On a small racing quadcopter the camera tilts inside a guard that moves with it. Design that guard. Datum: the pivot axis where it crosses the line of sight, mm.

- The camera body is 14 x 14, with an M2 thread in each side on the pivot axis. It goes in from behind, and its wires leave there.
- The lens is 11.7 in diameter. Its rim ends 8.2 ahead of the axis, its glass 8.5.
- The guard sits between two fixed cheeks with faces 17.6 apart. M2 screws pass cheek and guard into the camera and must clamp all three.
- Each cheek has two upright ribs, 0.6 proud and 4.8 apart, centred below the pivot, with tops 2.3 below it. The guard must stop against them at 10° and 50° of upward tilt.
- The 3.3 g camera sees 7 g in flight, about 0.2 N, and frequent nose-first crashes.
- The camera warms up and needs air.
- Yearly need: 20,000.

The lens must not be the first thing to hit the ground, so above and below it the nose stands 10.1 mm ahead of the pivot, 1.6 mm beyond the glass. The round opening clears the lens by 0.15 mm and has a small ear on each side.

PP takes repeated knocks, and a 0.8 mm wall keeps the guard light. It is injection moulded and drawn along the line of sight, which leaves the back open for the camera.

At each pivot a 3.6 mm boss fills the space from camera to cheek, so the screw squeezes solid plastic and not a hollow wall. Friction there holds the angle.

A 1.8 mm peg on each side, 4.4 mm from the pivot, hangs plumb at 30°. It moves 1.5 mm to reach either rib, which is 20° each way.

Two vents in the roof let warm air out. They and the bosses are formed by slides.

The model, in CadQuery:

```python
"""Camera hood, drawn from the brief's datum: x is the pivot axis, +z looks ahead along the line of sight, and +y points to the roof."""

import math
import cadquery as cq

M2_CLEAR = 2.2
CHEEK_X = 8.8
TILT_RANGE = (10, 50)
HOOD_WALL = 0.8
HOOD_ROWS = [(-9.8, 8.1, 8.1, -7.5, 1.2), (-0.6, 7.9, 7.95, -7.35, 1.2), (0.9, 7.85, 7.9, -7.3, 2.5), (10.6, 6.9, 6.95, -7, 2.8)]
HOOD_FACET_R, HOOD_CHIN_R = 1.2, 1.4
HOOD_SWEEP = [(5.8, -9.4), (9, -7)]  # (x, z): its rear corners are swept forward
LENS_GAP, LENS_EAR = 0.15, (3.2, 30)  # the lens's opening has an ear on each side: its height, and the slope of its top
HOOD_NOSE, HOOD_NOSE_R, HOOD_EDGE_R, HOOD_ROOT_R = 10.1, 12, 0.6, 0.3
HOOD_BACK = [(-9.4, 9), (-8.8, 4), (-4.4, -5.2), (6, -5.8), (7, -9)]  # (z, y) along its rear edge
HOOD_VENT = [(0.9, -5, 0.4), (4.3, -5, 0.4), (3.7, 1, 4), (0.9, 3, 0.6)]  # (x, z)
PIVOT_BOSS_D = 3.6
PEG_D = 1.8
PEG_R = 4.4
CAMERA_W = 14
LENS_D = 11.7


def slope(angle):
    return math.tan(math.radians(angle))


def polar(r, angle):
    return r * math.cos(math.radians(angle)), r * math.sin(math.radians(angle))


def both_sides(half):
    """A whole outline from its half on +x."""
    return [*half, *((-x, *rest) for x, *rest in reversed(half) if x)]


def outline(corners, r=0):
    """A sketch through corners (x, y), each rounded by its own third number or by r."""
    corners = [(cq.Vector(x, y), own[0] if own else r) for x, y, *own in corners]
    wire = cq.Wire.makePolygon([p for p, _ in corners], close=True)
    for radius in sorted({own for _, own in corners} - {0}):
        these = [p for p, own in corners if own == radius]
        wire = wire.fillet2D(radius, [v for v in wire.Vertices() if any((v.Center() - p).Length < 1e-4 for p in these)])
    return cq.Sketch().face(wire)


def hood_form(inset=0):
    rows = []
    for z, half, top, bottom, facet in HOOD_ROWS:
        x, y, cut = half - inset, top - inset, facet - 2 * inset * (1 - math.sqrt(0.5))
        row = outline(both_sides([(x, bottom + inset, HOOD_CHIN_R - inset), (x, y - cut), (x - cut, y)]), HOOD_FACET_R - inset)
        rows.append(row.moved(cq.Location((0, 0, z - inset / 3))))
    r, middle = HOOD_NOSE_R - inset, HOOD_NOSE - HOOD_NOSE_R
    nose = (
        cq.Workplane("XZ")
        .moveTo(r, middle)
        .threePointArc((0, middle + r), (-r, middle))
        .lineTo(-r, middle - 2 * HOOD_NOSE_R)
        .lineTo(r, middle - 2 * HOOD_NOSE_R)
        .close()
        .extrude(CAMERA_W, both=True)
    )
    return (
        cq.Workplane("XY")
        .placeSketch(*rows)
        .loft(ruled=True)
        .intersect(nose)
        .faces(">Z")
        .edges()
        .fillet(HOOD_ROOT_R if inset else HOOD_EDGE_R)
    )


def hood_room():
    """The room in the hood, less a pad on each side that the pivot screw draws the camera against."""
    pads = (
        cq.Workplane("YZ", origin=(CAMERA_W / 2, 0, 0))
        .center(0, PIVOT_BOSS_D / 2)
        .slot2D(2 * PIVOT_BOSS_D, PIVOT_BOSS_D, 90)
        .extrude(HOOD_WALL)
        .mirror("YZ", union=True)
    )
    return hood_form(HOOD_WALL).cut(pads)


def behind_hood(reach=20):
    """All that lies behind the hood's rear edge."""
    top_z, bottom_z = HOOD_BACK[0][0], HOOD_BACK[-1][0]
    back = (
        cq.Workplane("YZ")
        .polyline([(reach, top_z), *((y, z) for z, y in HOOD_BACK), (-reach, bottom_z), (-reach, -reach), (reach, -reach)])
        .close()
        .extrude(reach, both=True)
    )
    sweep = (
        cq.Workplane("XZ")
        .polyline(both_sides([*HOOD_SWEEP, (reach, HOOD_SWEEP[-1][1]), (reach, -reach)]))
        .close()
        .extrude(reach, both=True)
    )
    return back.union(sweep)


def hood_vents(reach=10):
    return (
        cq.Workplane("XZ", origin=(0, reach, 0))
        .placeSketch(outline(HOOD_VENT))
        .extrude(reach - 6)
        .mirror("YZ", union=True)
    )


def peg_at():
    """The stop peg hangs plumb under the pivot at the middle of the tilt range."""
    return polar(PEG_R, 180 + sum(TILT_RANGE) / 2)


def lens_opening():
    r, (ear_y, ear_slope) = LENS_D / 2 + LENS_GAP, LENS_EAR
    ears = outline(both_sides([(r, 0), (r, ear_y, 0.5), (r / 2, ear_y + r / 2 * slope(ear_slope))]))
    return cq.Workplane("XY").placeSketch(ears.circle(r).clean()).extrude(2 * HOOD_NOSE)


def make_camera_hood():
    boss = cq.Workplane("YZ").circle(PIVOT_BOSS_D / 2).extrude(CHEEK_X, both=True)
    peg = cq.Workplane("YZ").center(*peg_at()).circle(PEG_D / 2).extrude(CHEEK_X - 0.06, both=True)
    pivot_hole = cq.Workplane("YZ").circle(M2_CLEAR / 2).extrude(2 * CHEEK_X, both=True)
    return (
        hood_form()
        .union(boss)
        .union(peg)
        .cut(hood_room())
        .cut(behind_hood())
        .cut(hood_vents())
        .cut(lens_opening())
        .cut(pivot_hole)
    )


result = make_camera_hood()
```
